A soft air bellows runs along each digit of a therapy glove, and its closed end must be tied to the fingertip. Design that end piece, one for each of the five digits, which makes 100,000 a year.

Datum: the middle of the bellows' last neck, on its axis; x toward the fingertip, mm. The neck is 11.6 across and soft. Behind it the last fold, 18.5 across, ends at x −1.8. In front, from x 1.9, is a solid-looking bead, 14.4 across and 4.5 long.

The piece stands on a sewn-down plate, 15 wide, whose face is 10.5 from the axis. Each side edge of the plate has a notch 1.5 deep from x −1.8 to 3.9. A cord crosses the plate from x 11.5 on and must stay free.

The fingertip's joint is at x −6; nothing may reach back over it. Pressure pushes forward with 15.5 N, vacuum pulls back with 10 N.

Both directions of load can be carried by shape. Under pressure the last fold pushes on the cap's rear face; under vacuum the 14.4 mm bead catches behind the 11.8 mm seat. Cement in the seat then only keeps the neck still.

The seat is a C, open to one side through a 9.6 mm mouth, so the soft neck snaps in sideways. The bead's 14.8 mm pocket opens to the same side, and one slide in the mould forms it. The cap is injection moulded ABS, with a floor of 1.5 mm under the pocket.

It reaches from x −1.7 to 11, behind the cord and clear of the joint. The nose leans back by 9 degrees and its edges are rounded, as it is the part that knocks against things. The crown is round, 18 mm wide, and the whole stands 19.5 mm high. Two tenons drop into the plate's notches and place the cap for cementing.

CAD program (CadQuery, mm):

```python
"""Tip cap. A clip with a closed nose, which takes the bellows' bead. It stands wholly beyond the last joint.
It is drawn upside down: its foot is at z = 10.5, toward the plate, and its crown at z = -9."""

import math

import cadquery as cq

LIFT = 12
NECK_D = 11.6
NECK_L = 3
BEAD = (14.4, 4.5, 1.1)
ANCHOR_L = 3.4
ANCHOR_GAP = 9.6
CLIP_PLAY = 0.2
CAP_W, CAP_NOSE, CAP_SLOPE, CAP_WALL, CAP_EAVE = 18, 11, 9, 1.5, 2.5  # the roof of its pocket ends so far past the middle
CUP_DEEP = 4
CUP_FLOOR = 1.2
BASE_W = 15
BASE_T = 1.5
TENON = (1.4, 1.2)
CLIP_FOOT = LIFT - BASE_T
GLUE_LINE = 0.1
DRAFT = 1
NECK_END = NECK_L / 2 - CUP_DEEP


def arch_outline(width, x, foot=CLIP_FOOT):
    """A flat foot under a round crown."""
    r, corner = width / 2, 0.8
    return (
        cq.Workplane("YZ", origin=(x, 0, 0))
        .moveTo(-r, 0)
        .threePointArc((0, -r), (r, 0))
        .lineTo(r, foot - corner)
        .tangentArcPoint((-corner, corner))
        .lineTo(-r + corner, foot)
        .tangentArcPoint((-corner, -corner))
        .close()
    )


def jaw(x, seat=NECK_D + CLIP_PLAY):
    """What a clip leaves open: the seat of the neck, and its mouth toward the little finger's side."""
    mouth, lip = CAP_W / 2 + 1, ANCHOR_GAP / 2
    plane = cq.Workplane("YZ", origin=(x, 0, 0))
    opening = (
        plane.polyline([(0, lip), (-lip, lip), (-mouth, lip + 0.5), (-mouth, -lip - 0.5), (-lip, -lip), (0, -lip)])
        .close()
        .extrude(ANCHOR_L, taper=DRAFT / 2)
    )
    return cq.Workplane("YZ", origin=(x, 0, 0)).circle(seat / 2).extrude(ANCHOR_L, taper=DRAFT / 2).union(opening)


def tenon_sketch():
    """Two tenons under a clip's foot, which drop into the notches of its base."""
    return (
        cq.Sketch()
        .push([(side * (BASE_W - TENON[0]) / 2, CLIP_FOOT) for side in (1, -1)])
        .rect(TENON[0], 2 * TENON[1])
        .reset()
        .vertices(">Y")
        .chamfer(0.3)
        .reset()
    )


NIPPLE_SHOULDER = NECK_END - GLUE_LINE - CUP_FLOOR
END_TENON_L = ANCHOR_L / 2 - NIPPLE_SHOULDER
slope, lean = math.radians(CAP_SLOPE), math.radians(DRAFT / 2)
CAP_FACE = cq.Plane((CAP_NOSE, 0, CLIP_FOOT), (0, 1, 0), (math.cos(slope), 0, -math.sin(slope)))


def cap_pocket():
    """The pocket for the bead, which is open to the same side as the cap's jaw."""
    room, floor, start = BEAD[0] + 2 * CLIP_PLAY, CLIP_FOOT - CAP_WALL, ANCHOR_L / 2 - 0.3
    opening = (
        cq.Workplane("YZ", origin=(start, 0, 0))
        .polyline([
            (0, -room / 2), (0, floor), (-CAP_W, floor + 0.2), (-CAP_W, -CAP_W / 2 - 0.2),
            (-CAP_EAVE, -CAP_W / 2), (-CAP_EAVE, -room / 2 - 0.05),
        ])
        .close()
        .extrude(CAP_NOSE)
    )
    back = cq.Plane(origin=(ANCHOR_L / 2, room / 2, 0), normal=(math.cos(lean), -math.sin(lean), 0))
    front = cq.Plane(
        origin=CAP_FACE.toWorldCoords((room / 2, 0, 0.2 - CAP_WALL)),
        normal=(math.cos(slope) * math.cos(lean), math.cos(slope) * math.sin(lean), -math.sin(slope)),
    )
    return (
        arch_outline(room, start, floor)
        .extrude(CAP_NOSE)
        .union(opening)
        .cut(cq.Workplane(back).rect(100, 100).extrude(-30))
        .cut(cq.Workplane(front).rect(100, 100).extrude(30))
    )


rear = -ANCHOR_L / 2
tenons = (
    cq.Workplane("YZ", origin=(rear, 0, 0))
    .placeSketch(tenon_sketch())
    .extrude(END_TENON_L, taper=DRAFT / 2)
)
cap = (
    arch_outline(CAP_W, rear)
    .extrude(CAP_NOSE - rear + 1, taper=DRAFT / 2)
    .cut(cq.Workplane(CAP_FACE).rect(100, 100).extrude(30))
    .faces(">X")
    .edges()
    .fillet(0.5)
    .union(tenons)
    .cut(jaw(rear))
    .cut(cap_pocket())
)

result = cap
```
